You're designing an intermediate gear for a small greased gearbox. It takes its drive from an 18-tooth PA6 pinion at 1.5:1 and drives a 32-tooth output gear in glass-filled PBT at 2.67:1. All teeth are module 0.5 with a 20° pressure angle. The driving pinion's are shifted outward by 0.2 module, to a tip diameter of 10.2 mm, and the output gear's by 0.25 module, to 17.2 mm; both are 0.08 mm thin for backlash. Both neighbours share one axis, 11.25 mm from the steel pin, 2 mm thick, on which your gear turns freely.

Along the pin, from the case's joint: the gear below ends at 2.8 mm and the case begins at 8.0 mm. The driving pinion's teeth end at 5.4 mm and the output gear lies between 5.5 and 7.9 mm.

The output turns at 300 rpm and stalls at 0.08 N m when someone holds the wheel. 4,000 a year.

The ratios call for 27 teeth below and 12 above, on one moulded piece. It is acetal, because both neighbours are other plastics and the bore runs on steel.

At stall it carries 0.08 / 2.67 = 0.03 N m. On the pinion's 3 mm pitch radius that is 10 N, and over the 2.4 mm shared face about 10 / (2.4 × 0.5 × 0.35) = 24 MPa at the root. The roots are filleted at 0.15 mm.

Twelve and 32 teeth would normally sit 11 mm apart, but the axes are 11.25 mm apart. The pinion's teeth are therefore shifted outward by 0.45 module. This also thickens them at the root, where a 12-tooth pinion is thin. With the output gear's 0.25 the shifts add up to 0.7 module, where the distance needs only 0.54; as the teeth of both gears are 0.08 mm thin, about 0.1 mm of backlash is left.

The wheel runs from 2.9 to 5.1 mm, below the output gear, and the pinion from there to 7.9 mm, which leaves 0.1 mm of play at each end. The bore is 2.15 mm with a lead-in.

The part in build123d (millimetres):

```python
"""Second gear. Turns freely on the pin and drives the output shaft."""

from math import acos, cos, degrees, hypot, pi, radians, sin, tan
from build123d import *

MODULE, PRESSURE_ANGLE, BACKLASH, ROOT_R = 0.5, 20, 0.16, 0.15
MOTOR_TEETH = 8
CROWN_PINION_TEETH, FIRST_TEETH = 9, 36
FIRST_PINION_TEETH, SECOND_TEETH = 18, 27
SECOND_PINION_TEETH, OUTPUT_TEETH = 12, 32
TOOTH_FORM = {MOTOR_TEETH: (0.5, 0.75, 1.2), CROWN_PINION_TEETH: (0.5, 0.8, 1.5), FIRST_TEETH: (-0.35, 1.15, 1.2), FIRST_PINION_TEETH: (0.2, 1, 1.3),
              SECOND_TEETH: (0.05, 0.85, 1.45), SECOND_PINION_TEETH: (0.45, 0.85, 1.35), OUTPUT_TEETH: (0.25, 0.95, 1.25)}
BORE_PLAY = 0.15
LEAD_IN = 0.3
SECOND_Z = (2.9, 5.1, 7.9)
PIN_D = 2
SIDES = (-1, 1)
UP = (Align.CENTER, Align.CENTER, Align.MIN)


def polar(r, angle):
    return r * cos(radians(angle)), r * sin(radians(angle))


def from_axis(point):
    return hypot(point.X, point.Y)


def gear_outline(teeth):
    """Involute teeth with filleted roots, one centred on +x."""
    alpha, pitch_r = radians(PRESSURE_ANGLE), MODULE * teeth / 2
    shift, addendum, dedendum = TOOTH_FORM[teeth]
    base_r, root_r, tip_r = pitch_r * cos(alpha), pitch_r + MODULE * (shift - dedendum), pitch_r + MODULE * (shift + addendum)
    thickness = MODULE * (pi / 2 + 2 * shift * tan(alpha)) - BACKLASH / 2

    def half_angle(r):
        roll = acos(min(base_r / r, 1))
        return degrees(thickness / (2 * pitch_r) + tan(alpha) - alpha - tan(roll) + roll)

    flank = (root_r, (root_r + tip_r) / 2 + MODULE / 10, tip_r)
    with BuildSketch(mode=Mode.PRIVATE) as gear:
        with BuildLine():
            for k in range(teeth):
                at, step = k * 360 / teeth, 360 / teeth
                rising, falling = ([polar(r, at + way * half_angle(r)) for r in flank] for way in SIDES)
                ThreePointArc(*rising)
                Line(rising[-1], falling[-1])
                ThreePointArc(*falling[::-1])
                Line(falling[0], polar(root_r, at + step - half_angle(root_r)))
        make_face()
        fillet(gear.vertices().filter_by(lambda v: from_axis(v) < pitch_r - MODULE / 2), ROOT_R)
    return gear.sketch


def lead_in(d, z):
    """The chamfer of a bore that opens downward at that height."""
    with BuildPart(mode=Mode.PRIVATE) as cone:
        with Locations((0, 0, z)):
            Cone(d / 2 + LEAD_IN, d / 2 - LEAD_IN, 2 * LEAD_IN, align=UP)
    return cone.part


def compound_gear(wheel_teeth, pinion_teeth, heights):
    under, wheel_top, top = heights
    with BuildPart(mode=Mode.PRIVATE) as gear:
        extrude(Plane.XY.offset(under) * gear_outline(wheel_teeth), wheel_top - under, dir=(0, 0, 1))
        extrude(Plane.XY.offset(wheel_top) * gear_outline(pinion_teeth), top - wheel_top, dir=(0, 0, 1))
    return gear.part


with BuildPart() as gear:
    add(compound_gear(SECOND_TEETH, SECOND_PINION_TEETH, SECOND_Z))
    Hole((PIN_D + BORE_PLAY) / 2)
    add(lead_in(PIN_D + BORE_PLAY, SECOND_Z[0]), mode=Mode.SUBTRACT)

result = gear.part
```
